Two of these plates close the ends of a permanent-magnet rotor and carry its torque to the shaft: 12,000 a year, one design for both ends.

From the shaft axis:

- Shaft: carbon steel, 36.048 to 36.064 diameter. At the front it runs into a 50 mm collar with a 1 mm root radius, and the front plate sits against that collar.
- Eight rods, 8.03 diameter, on an 80 circle every 45°. They carry the magnetic poles and must be held tight.
- A 4 mm spring pin at radius 23, in line with one rod, sets the angle in a notch of the collar.
- Magnets lie against the plate from radius 20.6 to 49.6 and must not be shorted magnetically.
- The stator's bore is 106.2.
- Axial room: 6 mm at the front, from the magnets to the collar; 11 mm at the rear, from the magnets to the bearing.

Peak torque is 66 N m, shared by both plates; speed is 2,000 rpm; the rotor reaches 110 °C.

The plate touches the magnets' ends, so ordinary steel would short their flux. Stainless steel 304 is non-magnetic and strong enough; the plate is blanked, then bored and reamed.

It is 103 mm across, which covers the magnets and clears the stator by 1.6 mm. At 6 mm thick the rods bear lightly: 66 N m at 40 mm over eight rods and two plates is 103 N a hole, about 2 MPa. The poles' pull at 2,000 rpm is greater: about 0.8 kg of pole and magnets at 38 mm pulls each rod outward with 1.3 kN, up to 0.67 kN a hole or 14 MPa, which is still light.

The bore is 36 K6, 35.987 to 36.003 mm, for a shrink fit of 0.045 to 0.077 mm. Stainless steel outgrows the shaft by about 0.02 mm at 110 °C, so the loosest pair keeps 0.025 mm. That presses with 61 MPa on the 4.8 mm of bore beside the chamfer and holds about 70 N m at a friction of 0.12, against 33 N m a plate at peak torque. An H6 bore would keep only 0.012 mm and hold 34 N m: no margin, and less once the surfaces bed in. The tightest K6 pair, at 0.077 mm, yields the plate out to about radius 25, which a shrink fit can bear. Heated to 190 °C, the bore opens by about 0.10 mm. That leaves the tightest K6 pair under 0.03 mm, too little for the front plate to slide some 160 mm along the shaft before it grips, so the shaft must also be chilled to -40 °C, which adds about 0.025 mm.

One edge of the bore has a 1.2 mm chamfer to clear the collar's root radius. The rod holes are 8.0 mm, a press fit. The pin's hole is in both plates, so that one part serves both ends.

The part in CadQuery (millimetres):

```python
"""End plate."""

import cadquery as cq

POLES = 8
ROD_R = 40
ROD_D = 8
PLATE_D = 103
PLATE_THICK = 6
CORE_D = 35.995  # the middle of 36 K6, 35.987 to 36.003: the shrink fit must grip when hot too
CORE_PIN_R = 23
CORE_PIN_D = 4
PLATE_CHAMFER = 1.2


def rotor_plate(thick, hole, lead):
    return (
        cq.Workplane("XY")
        .circle(PLATE_D / 2)
        .circle(CORE_D / 2)
        .extrude(thick)
        .faces(">Z")
        .edges(cq.selectors.RadiusNthSelector(0))
        .chamfer(lead)
        .faces(">Z")
        .workplane(origin=(0, 0, 0))
        .polarArray(ROD_R, 0, 360, POLES)
        .hole(hole)
    )


plate = (
    rotor_plate(PLATE_THICK, ROD_D, PLATE_CHAMFER)
    .faces(">Z")
    .workplane(origin=(0, 0, 0))
    .pushPoints([(CORE_PIN_R, 0)])
    .hole(CORE_PIN_D)
)

result = plate
```
